This plate tops a delivery robot's chassis box and carries its upper body. Datum: robot's centre, x rearward, y right. The box has M5 threads at x −180 to 270 every 90, y ±156.5. Posts (M5): (−152, ±205), (278, ±185). M4: cover blocks (−323.5, ±108), (303.4, ±173.6), (−179.5, ±235.5), (159.6, ±236); computer (−292 and −212, −183 and −41); router (−252, 107 and 193); speaker below (−323, ±41). M3: controller (−293 and −193, −24 and 90). A 20 kg load on a thin mat covers the middle. Under it, hands must reach an 85 × 210 mm battery at the origin, and fuses and contactor within x 125 to 175, y −107 to 100. A 30 mm grommet sits at (−165, −30); 10 × 16 mm plugs pass at (−312, 70), (318, 30). Covers: x −347 and 333, y ±256, bowed 1,000, 1,300, 7,000 mm, corners rounded 73 mm in front and 65 mm behind. 300 yearly.

A flat piece with some forty openings suits laser cutting. I take 4 mm 5052-H32: it gives an M4 thread more than five turns, so blocks, computer and router need no loose nuts.

The outline follows the covers' bow with about 3 mm of air, so formed walls can scatter without touching. Two windows of 110 × 256 mm open the way to the battery and the fuses. They end at y ±128, inside the rows of box screws, so the load's sides still bear close to the box. A 26 mm bridge remains between them.

The twelve box screws are countersunk from above, because the mat must lie flat. The four post screws are countersunk from below and leave the underside flush. Slots of 13 × 24 mm let the plugs through before grommets close them.

The model, in build123d:

```python
"""Base plate. z = 0 is the floor, 280 below the plate's underside."""

import functools
import math
from build123d import *

WALL = 3  # formed covers
BOND = 0.1
TRIM_BOND = 1.2
HALF_WIDTH, NOSE_X, TAIL_X, BELLY_Z = 264, 357, 342, 380  # the body where it is fullest
SIDE_LEAN_R, NOSE_LEAN_R, TAIL_LEAN_R = 5200, 1900, 2900  # the walls curve in above and below
SIDE_BOW_R, NOSE_BOW_R, TAIL_BOW_R = 7000, 1000, 1300  # and bow out in plan
NOSE_CORNER_R, TAIL_CORNER_R = 80, 72
TRIM_INSET = WALL + TRIM_BOND
CLEAR = {2.5: 2.9, 3: 3.4, 4: 4.5, 5: 5.5, 6: 6.6, 8: 9}  # clearance holes
FAR = 900
PLATE_Z, PLATE_T, PLATE_INSET = 280, 4, 10
PLATE_TOP = PLATE_Z + PLATE_T
RING_Z = 579
POSTS = [(x, side * y) for x, y in ((-152, 205), (278, 185)) for side in (-1, 1)]
BOX_BOLTS = [(x, y) for x in range(-180, 271, 90) for y in (-156.5, 156.5)]
PLATE_WINDOW, FUSE_WINDOW_X = (110, 256), 136  # one over the battery, and one over the fuses
TRUNK, TRUNK_D, SONAR_WAY, TAIL_WAY = (-165, -30), 30, (-312, 70), (318, 30)  # grommets in the base plate
LEAD_SLOT = (13, 24)
BLOCK_H = 12
BLOCK_HOLE = 18
LOW_BLOCKS, HIGH_BLOCKS = (110, 176, (-180, 160)), (140, 160, (-205, 185))  # y on the nose, y on the tail, x on the sides
LOW_BLOCK_LEAN = 1.8
HIGH_BLOCK_LEAN = -4
CONTROLLER_AT = (-243, 33)
CONTROLLER_HOLES = [(x, y) for x in (-50, 50) for y in (-57, 57)]
UNITS = {  # bought boxes: middle, length, width, height, screw holes from the middle
    "driver": ((-160, -50), 97, 150, 31, [(x, y) for x in (-40, 40) for y in (-66, 66)]),
    "contactor": ((150, -75), 44, 64, 58, [(0, -26), (0, 26)]),
    "fuses": ((150, 55), 50, 90, 36, [(0, -38), (0, 38)]),
    "converter": ((-188, 80), 58, 74, 32, [(0, -31), (0, 31)]),
    "stabiliser": ((-128, 80), 42, 74, 22, [(0, -31), (0, 31)]),
    "diode": ((215, 75), 40, 50, 30, [(0, -18), (0, 18)]),
    "computer": ((-252, -112), 105, 130, 56, [(x, y) for x in (-40, 40) for y in (-71, 71)]),
    "router": ((-252, 150), 84, 74, 26, [(0, -43), (0, 43)]),
    "speaker": ((-323, 0), 36, 70, 20, [(0, -41), (0, 41)]),
}
ON_PLATE = ("computer", "router")
SIDES = (-1, 1)


def rounded(*corners):
    """A face through corners (x, y) or (x, y, radius)."""
    with BuildSketch() as face:
        with BuildLine():
            Polyline(*[c[:2] for c in corners], close=True)
        make_face()
        for c in corners:
            if len(c) > 2 and c[2]:
                fillet(face.vertices().sort_by_distance((c[0], c[1], 0))[0], c[2])
    flat = face.face()
    return flat if flat.normal_at().Z > 0 else -flat


def prism(face, plane, start, end, mode=Mode.ADD):
    """Extrudes a face that is drawn on plane, from start to end along the plane's normal."""
    extrude(plane.offset(start) * face, end - start, dir=plane.z_dir, mode=mode)


def panel(width, height, radius=0, at=(0, 0)):
    u, v = at
    return rounded(*[(u + i * width / 2, v + j * height / 2, radius) for i, j in ((-1, -1), (1, -1), (1, 1), (-1, 1))])


def pegs(spots, way, d, length, mode=Mode.ADD):
    """Round pegs that start at the spots and run along way."""
    add([Solid.make_cylinder(d / 2, length, Plane(spot, z_dir=way)) for spot in spots], mode=mode)


def holes(spots, way, d, depth):
    pegs(spots, way, d, depth, Mode.SUBTRACT)


def countersunk(spots, way, d, depth):
    holes(spots, way, CLEAR[d], depth)
    add([Solid.make_cone(1.12 * d + 0.05, 0, 1.12 * d + 0.05, Plane(spot, z_dir=way)) for spot in spots], mode=Mode.SUBTRACT)


def level(spots, z):
    return [(x, y, z) for x, y in spots]


def plan_arcs(z, inset=0):
    """The plan at height z: half width, and for nose and tail the corner's start, middle and end and the tip."""
    lean = (z - BELLY_Z) ** 2 / 2
    half, side_r, ends = HALF_WIDTH - lean / SIDE_LEAN_R - inset, SIDE_BOW_R - inset, []
    for way, tip, lean_r, bow_r, corner_r in ((-1, NOSE_X, NOSE_LEAN_R, NOSE_BOW_R, NOSE_CORNER_R), (1, TAIL_X, TAIL_LEAN_R, TAIL_BOW_R, TAIL_CORNER_R)):
        tip, bow_r, corner_r = tip - lean / lean_r - inset, bow_r - inset, corner_r - inset
        side_centre, end_centre = Vector(0, half - side_r), Vector(tip - bow_r, 0)
        span = end_centre - side_centre
        along = ((side_r - corner_r) ** 2 - (bow_r - corner_r) ** 2 + span.length**2) / (2 * span.length)
        across = math.sqrt((side_r - corner_r) ** 2 - along**2)
        centre = side_centre + (span * along + Vector(span.Y, -span.X) * across) / span.length
        a, b = (centre - side_centre).normalized(), (centre - end_centre).normalized()
        spots = [centre + n * corner_r for n in (a, (a + b).normalized(), b)] + [Vector(tip, 0)]
        ends.append([Vector(way * p.X, p.Y, z) for p in spots])
    return half, *ends


def outline(z, inset=0):
    """Eight tangent arcs: two sides, nose, tail and four corners."""
    half, nose, tail = plan_arcs(z, inset)
    left = lambda *spots: [Vector(p.X, -p.Y, p.Z) for p in spots]
    side = [tail[0], Vector(0, half, z), nose[0]]
    arcs = [side, nose[:3], [nose[2], nose[3], *left(nose[2])], left(*nose[2::-1]), left(*side[::-1]), left(*tail[:3]), [*left(tail[2]), tail[3], tail[2]], tail[2::-1]]
    return Wire([Edge.make_three_point_arc(*a) for a in arcs])


def on_skin(origin, way, inset=0):
    """Where a level ray from inside meets the skin, and the skin's outward direction in plan there."""
    line = outline(origin[2], inset)
    ray = Edge.make_line(origin, Vector(origin) + Vector(way) * FAR)
    spot = line.closest_points(ray)[0]
    tangent = line.tangent_at(line.param_at_point(spot))
    out = Vector(tangent.Y, -tangent.X, 0)
    return spot, out if out.dot(Vector(way)) > 0 else -out


def at(origin, z=(0, 0, 1), x=None):
    return Plane(origin, x_dir=x, z_dir=z).location


def plan_face(z, inset):
    return Face(outline(z, inset)).translate((0, 0, -z))


@functools.cache
def shell_blocks(high):
    """Where the bonded blocks stand, two on each shell: front, rear, left, right. A block's x points at its wall.

    They are screwed to the frame first and the shell is bonded to them there, so that the frame is their jig."""
    z, lean, wall = (RING_Z - BLOCK_H / 2, HIGH_BLOCK_LEAN, WALL) if high else (PLATE_TOP + BLOCK_H / 2, LOW_BLOCK_LEAN, WALL + TRIM_INSET)
    nose, tail, sides = HIGH_BLOCKS if high else LOW_BLOCKS
    rays = [((0, side * reach), (way, 0, 0), r) for way, reach, r in ((-1, nose, NOSE_LEAN_R), (1, tail, TAIL_LEAN_R)) for side in SIDES]
    rays += [((x, 0), (0, side, 0), SIDE_LEAN_R) for side in SIDES for x in sides]
    places = []
    for start, way, r in rays:
        wedge = abs((BELLY_Z - z) / r - math.tan(math.radians(lean))) * BLOCK_H / 2  # the glue fills it
        spot, out = on_skin((*start, z), way, wall + BOND + wedge)
        places.append(at(spot - out * BLOCK_HOLE - (0, 0, BLOCK_H / 2), x=out))
    return places


def block_holes(high):
    return [(place.position.X, place.position.Y) for place in shell_blocks(high)]


def unit_holes(*names):
    return [(UNITS[n][0][0] + x, UNITS[n][0][1] + y) for n in names for x, y in UNITS[n][4]]


STANDOFFS = [(CONTROLLER_AT[0] + x, CONTROLLER_AT[1] + y) for x, y in CONTROLLER_HOLES]


def lead_slot(grow=0, at=(0, 0)):
    with BuildSketch() as face:
        with Locations(at):
            SlotOverall(LEAD_SLOT[1] + 2 * grow, LEAD_SLOT[0] + 2 * grow, rotation=90)
    return face.face()


with BuildPart() as part:
    prism(plan_face(PLATE_Z, PLATE_INSET), Plane.XY, PLATE_Z, PLATE_TOP)
    for opening in (*[panel(*PLATE_WINDOW, 6, (x, 0)) for x in (0, FUSE_WINDOW_X)], lead_slot(at=SONAR_WAY), lead_slot(at=TAIL_WAY)):
        prism(opening, Plane.XY, PLATE_Z, PLATE_TOP, Mode.SUBTRACT)
    holes([(*TRUNK, PLATE_Z)], (0, 0, 1), TRUNK_D, PLATE_T)
    countersunk(level(BOX_BOLTS, PLATE_TOP), (0, 0, -1), 5, PLATE_T)
    countersunk(level(POSTS, PLATE_Z), (0, 0, 1), 5, PLATE_T)
    holes(level(block_holes(False) + unit_holes(*ON_PLATE, "speaker"), PLATE_Z), (0, 0, 1), 4, PLATE_T)
    holes(level(STANDOFFS, PLATE_Z), (0, 0, 1), 3, PLATE_T)

result = part.part
```
